When a breaker pole interrupts a short circuit, its arc is driven into a stack of 13 plates, which must split it and put it out. Design the plate.

- The mains peak is 325 V. Each short arc between neighbouring plates, or between an end plate and its runner, adds nearly 30 V.
- The arc arrives at the middle of the front edge, from a passage 6.3 mm wide.
- Two insulating cheeks hold the stack, 20.3 mm apart inside and 1.3 mm thick. For each plate, each cheek has two slots, 3.92 mm long and 0.8 mm wide, centred 5.5 mm before and behind the middle. The rows follow at 1.6 mm.
- Stops in the case leave 20.4 mm from front to back.
- Hot gas must pass between the plates to the vents behind.
- The plates must not touch the case outside the cheeks.
- 3.9 million a year.

Thirteen plates cut the arc into 14 pieces: 14 x 28.5 V is about 400 V, above the 325 V peak, so the current is forced down.

The plate is blanked from DC01 steel 0.8 mm thick. Steel is magnetic, so the arc's own field pulls it in, which copper would not do. At a pitch of 1.6 mm the gas has 0.8 mm between plates.

The front edge has a V, about 11 mm wide at its mouth and about 8 mm deep. The mouth is wider than the 6.3 mm passage, so the arc meets the V and not a flat edge, and is drawn towards the middle of the plate. The V's root has a radius of 1 mm.

The body measures 20 x 20.2 mm. Two lugs on each side, 4 mm wide and 1.2 mm long, press into the cheeks' 3.92 mm slots and end just inside their outer faces. At this volume a flat blank without bends is the right piece. It is nickel-plated.

CAD program (FreeCAD, mm):

```python
"""Arc plate. Its V draws the arc in. The stack splits it in 14, about 400 V against a mains peak of 325"""

import math

import FreeCAD as App
import Part
from FreeCAD import Vector

POLE = 27
MID = POLE / 2
FLOOR = 2
PLATE_THICK = 0.8
CHUTE_LONG = 20
CHEEK = 1.3
LUGS = (-5.5, 5.5)


def shape(*corners):
    """A flat shape through its corners, (x, y) or (x, y, radius)."""
    points = [Vector(c[0], c[1], 0) for c in corners]
    stops = []
    for i, point in enumerate(points):
        if len(corners[i]) == 2:
            stops.append([point])
            continue
        radius = corners[i][2]
        back = (points[i - 1] - point).normalize()
        ahead = (points[(i + 1) % len(points)] - point).normalize()
        half = back.getAngle(ahead) / 2
        reach = radius / math.tan(half)
        middle = point + (back + ahead).normalize() * (radius / math.sin(half) - radius)
        stops.append([point + back * reach, middle, point + ahead * reach])

    edges = []
    for i, stop in enumerate(stops):
        edges.append(Part.LineSegment(stops[i - 1][-1], stop[0]).toShape())
        if len(stop) == 3:
            edges.append(Part.Arc(*stop).toShape())
    return Part.Face(Part.Wire(edges))


x, y = CHUTE_LONG / 2, MID - FLOOR - CHEEK - 0.1
edge = [(-x, y, 0.5)]
for at in LUGS:
    edge += [(at - 2, y), (at - 2, y + CHEEK - 0.1), (at + 2, y + CHEEK - 0.1), (at + 2, y)]
edge += [(x, y, 0.5), (x, 5, 0.8)]

flat = shape(*edge, (1, 0, 1), *[(p[0], -p[1], *p[2:]) for p in edge[::-1]])
plate = flat.translated(Vector(0, 0, -PLATE_THICK / 2)).extrude(Vector(0, 0, PLATE_THICK))

result = plate
Part.show(result)
```
